Round plastic covers, 156 across, close 132 openings in a robot's cast links, and each needs a seal to IP67, against dust and half an hour under 1 m of water. Six shoulder screws on a 144 circle, the first at 30°, hold a cover; their 5.5 shoulders stop on the casting and leave 1.6 between it and the cover. The cover is a hollow shell only 3 thick and must not be bent by the seal between its screws. There it bears on its rim alone, which is 3 wide; at each screw it has a flat pad, 14 wide, that reaches in to the opening. With three openings to an arm, 1,200 a year are used.

The gap is fixed at 1.6 by the screws, and the thin cover can push back only lightly. Solid rubber thick enough to seal would bow it between the screws, so the gasket is closed-cell foam, 2.4 thick. Squeezed to 1.6 it gives up a third of its height with little force.

The ring is 155.4 across outside, 0.3 inside the cover's edge, and 132 inside, level with the opening. That gives 11.7 of width. The pads squeeze all of it at the screws, but between them the cover's rim squeezes only the outer 2.7, and that is the seal's true width.

Its six holes are 5.3, a little smaller than the 5.5 shoulders, so the foam grips each shoulder and closes the way along it. At least 3 of foam remains on either side of a hole. A steel-rule die cuts outline and holes in one stroke.

The part in FreeCAD (millimetres):

```python
"""Cover gasket large."""

import math

import FreeCAD as App
import Part
from FreeCAD import Vector

FOAM = 2.4


def circle_of(across, angles, z=0):
    """Places on a bolt circle."""
    return [Vector(across / 2 * math.cos(math.radians(a)), across / 2 * math.sin(math.radians(a)), z) for a in angles]


def spaced(count, first=0):
    return [first + 360 * k / count for k in range(count)]


class Cover:
    """Its screws' shoulders stop on the casting, so the plastic bears only the foam gasket's light squeeze."""

    def __init__(self, radius, opening, d, count):
        self.radius = radius
        self.opening = opening
        self.spots = circle_of(radius + opening, spaced(count, 180 / count))
        self.shoulder_d = d + 1.5


LARGE_COVER = Cover(78, 66, 4, 6)
c = LARGE_COVER

part = Part.makeCylinder(c.radius - 0.3, FOAM)
part = part.cut(Part.makeCylinder(c.opening, FOAM))
part = part.cut([Part.makeCylinder(c.shoulder_d / 2 - 0.1, FOAM, s) for s in c.spots])

result = part
Part.show(result)
```
